Six strings pulling 520 N in all try to bend this guitar neck, which a player grips and a shop hangs by its head in a fork with a 50 mm gap. Measured from the scale's end on the centreline of the flat glue face (mm), it carries a 6 thick fingerboard, 52 wide at y 324 and 42.5 at y 648, a 5.5 nut beyond that which the strings leave 6.9 above the face, and a truss rod 6 x 10 x 440 from y 195, with a 6 mm round socket that runs on to y 661, centred 6 below the face, turned from the head end by a 4 mm hex key; its heel starts at y 180 in a pocket 16 deep, with 4 mm screws entering 18 at (±14,196) and (±14,240). Along the head from y 653.5, tuners with 10 mm bosses, 12 long, sit at (±21.5,53), (±19.5,87) and (±19.5,121), each with a 2 mm screw 10.5 nearer the nut and its string hole 22 above the head's back; a cover's 2 mm screws sit at (±14,4) and (0,55.5). Make 500 yearly.

Maple is stiff and holds screws well. The neck is routed from one piece and varnished, with the glue faces masked.

The head is 14 mm thick, so the string holes stand 8 mm above its face. On a level head the strings would rise from the nut. Leaning it back 8° makes them fall at about 7° to every post, which presses them into the nut. The grain runs out along that slope, so the back thickens in an arc behind the nut. The head widens to 73 mm, well over the fork's gap.

The back is part of an ellipse, 15 mm deep at the nut and 18 mm at fret 12. That leaves 5 mm under the 10 mm rod slot. A way 13 mm wide gives the hex key room to swing.

The heel is 22 mm thick, so it stands 6 mm out of its pocket. Pilot holes 19 mm deep stop 3 mm short of the glue face.

CAD program (CadQuery, mm):

```python
"""Neck."""

import cadquery as cq
from math import cos, radians, tan

SCALE = 648
CAVITY_R = 6.5
NUT_W = 42.5
FRET_12_W = 52
NUT_T = 5.5
HEEL_Y, HEEL_T, HEEL_FLARE, BACK_RATIO = 180, 22, (43, 258, 312), 0.7
HEAD_ANGLE = 8
HEAD_T = 14
HEAD_FLARE = (50, 46, -12)
VOLUTE = (5, 25)
HEAD_Y = SCALE + NUT_T
HEAD_HALF, HEAD_WAIST, HEAD_SHOULDER, HEAD_L, HEAD_THROAT = 36.5, (33.5, 102), 42, 168, (26, 18)
HEAD_STEPS, HEAD_STEP = (-10.5, 13.5), 8
HEAD = cq.Location((0, HEAD_Y, 0), (1, 0, 0), -HEAD_ANGLE)
TUNERS = [(21.5, 53), (19.5, 87), (19.5, 121)]
TUNER_HOLE = 10  # standard machine-head hole
ROD_Y = 195
ROD_L = 440
ROD_W = 6
ROD_H = 10
SOCKET_WAY_W, KEY_WAY_W, KEY_WAY_D, KEY_WAY_END = 8, 13, 9.2, 46  # a 4 mm hex key swings over 80 degrees
NECK_PLATE_Y = 218
NECK_SCREWS = (28, 44)
NECK_PILOT = 19
COVER_SCREWS = [(-14, 4), (14, 4), (0, 55.5)]
LUG_Y = -10.5
DRILL_CONE = tan(radians(31))


def fret_y(n):
    return SCALE * 2 ** (-n / 12)


def half_width(y):
    return (NUT_W + (FRET_12_W - NUT_W) * (SCALE - y) / fret_y(12)) / 2


def tuner_places():
    """From the lowest string to the highest: the place on the back of the neck's head."""
    return [HEAD * cq.Location((hand * x, y, -HEAD_T)) for hand in (-1, 1) for x, y in TUNERS[::-hand]]


def round_corners(body, radius, *corners):
    """Round the upright edges of a body at the corners (x, y)."""
    upright = body.edges("|Z")
    edges = [upright.edges(cq.selectors.NearestToPointSelector((x, y, 0))).val() for x, y in corners]
    return body.newObject(edges).fillet(radius)


def drilled(d, depth):
    """A blind hole down from z = 0, with the drill's point."""
    return (
        cq.Workplane("XZ")
        .polyline([(0, 0), (d / 2, 0), (d / 2, -depth), (0, -depth - DRILL_CONE * d / 2)])
        .close()
        .revolve(360, (0, 0, 0), (0, 1, 0))
    )


def neck_outline():
    """The neck seen from above, as a tall block from z = -60 to 60."""
    top = HEAD_Y + HEAD_L
    outline = (
        cq.Workplane("XY", origin=(0, 0, -60))
        .moveTo(0, HEEL_Y)
        .lineTo(half_width(HEEL_Y), HEEL_Y)
        .lineTo(half_width(HEAD_Y), HEAD_Y)
        .spline(
            [(HEAD_THROAT[0], HEAD_Y + HEAD_THROAT[1]), (HEAD_HALF, HEAD_Y + HEAD_SHOULDER)],
            tangents=[(0, 1), (0.4, 0.9)],
            scale=False,
            includeCurrent=True,
        )
        .threePointArc((HEAD_WAIST[0], HEAD_Y + HEAD_WAIST[1]), (HEAD_HALF, top))
        .lineTo(0, top)
        .close()
        .extrude(120)
        .mirror("YZ", union=True)
    )
    for k, x in enumerate(HEAD_STEPS):
        step = cq.Workplane("XY", origin=(x, top - (k + 1) * HEAD_STEP, -60))
        outline = outline.cut(step.rect(2 * HEAD_HALF, HEAD_L, centered=False).extrude(120))
    for k, x in enumerate(HEAD_STEPS):
        outline = round_corners(outline, 5.8, (x, top - k * HEAD_STEP))
        outline = round_corners(outline, 2, (x, top - (k + 1) * HEAD_STEP))  # inner radius
    outline = round_corners(outline, 3, (-HEAD_HALF, top))
    outline = round_corners(outline, 9, (HEAD_HALF, top - 2 * HEAD_STEP))
    return round_corners(outline, CAVITY_R, *[(s * half_width(HEEL_Y), HEEL_Y) for s in (-1, 1)])


def neck_side():
    """The neck seen from its side (y, z): heel, volute and leaning head."""
    slope, end = tan(radians(HEAD_ANGLE)), HEAD_L + 5

    def back(s):
        return HEAD_Y + s, -s * slope - HEAD_T / cos(radians(HEAD_ANGLE))

    return (
        cq.Workplane("YZ")
        .moveTo(HEAD_Y + VOLUTE[0], -HEEL_T)
        .lineTo(HEEL_Y - 5, -HEEL_T)
        .lineTo(HEEL_Y - 5, 0)
        .lineTo(HEAD_Y, 0)
        .lineTo(HEAD_Y + end, -end * slope)
        .lineTo(*back(end))
        .lineTo(*back(VOLUTE[1]))
        .tangentArcPoint((HEAD_Y + VOLUTE[0], -HEEL_T), relative=False)
        .close()
        .extrude(HEAD_HALF + 5, both=True)
    )


def neck_back():
    """The neck's elliptical back; it flares into the heel and into the head."""
    start, stop = [cq.Vector(half_width(y) + 0.2, y, 0) for y in (HEEL_FLARE[2], HEAD_Y + HEAD_FLARE[2])]
    heel = cq.Edge.makeTangentArc(start, start - stop, cq.Vector(HEEL_FLARE[0], HEEL_FLARE[1], 0))
    middle = heel.positionAt(0.5)
    end = HEAD_Y + HEAD_L + 10
    round_back = (
        cq.Workplane("ZY")
        .moveTo(*HEEL_FLARE[:2])
        .threePointArc((middle.x, middle.y), (start.x, start.y))
        .lineTo(stop.x, stop.y)
        .tangentArcPoint((HEAD_FLARE[0], HEAD_Y + HEAD_FLARE[1]), relative=False)
        .lineTo(2 * HEAD_FLARE[0], end)
        .lineTo(0, end)
        .lineTo(0, 0)
        .lineTo(HEEL_FLARE[0], 0)
        .close()
        .revolve(360, (0, 0, 0), (0, 1, 0))
    )
    flatten = cq.Matrix([[1, 0, 0, 0], [0, 1, 0, 0], [0, 0, BACK_RATIO, 0]])
    return cq.Workplane(obj=round_back.val().transformGeometry(flatten))


def rod_slots():
    """Start and end along y, width and depth."""
    return [
        (ROD_Y - 0.1, ROD_Y + ROD_L + 0.1, ROD_W + 0.1, ROD_H),
        (HEAD_Y + VOLUTE[0], HEAD_Y + KEY_WAY_END, KEY_WAY_W, KEY_WAY_D),
        (ROD_Y + ROD_L - SOCKET_WAY_W / 2, HEAD_Y + KEY_WAY_END / 2, SOCKET_WAY_W, KEY_WAY_D),
    ]


def head_holes():
    """Place (drilled along its -z), diameter and depth."""
    lug = cq.Location((0, LUG_Y, 0), (1, 0, 0), 180)
    return [
        *[(place * cq.Location((0, 0, HEAD_T)), TUNER_HOLE, HEAD_T + 1) for place in tuner_places()],
        *[(place * lug, 1.4, 9) for place in tuner_places()],
        *[(HEAD * cq.Location((x, y, 0)), 1.4, 8) for x, y in COVER_SCREWS],
    ]


def make_neck():
    neck = neck_side().intersect(neck_outline()).intersect(neck_back())
    for start, end, width, depth in rod_slots():
        slot = cq.Workplane("XY", origin=(0, (start + end) / 2, 0)).slot2D(end - start, width, 90)
        neck = neck.cut(slot.extrude(-depth))
    for place, d, depth in head_holes():
        neck = neck.cut(cq.Workplane(obj=drilled(d, depth).val().moved(place)))
    pilots = (
        cq.Workplane("XY", origin=(0, NECK_PLATE_Y, -HEEL_T))
        .rarray(*NECK_SCREWS, 2, 2)
        .circle(1.4)
        .extrude(NECK_PILOT)
    )
    return neck.cut(pilots)


result = make_neck()
```
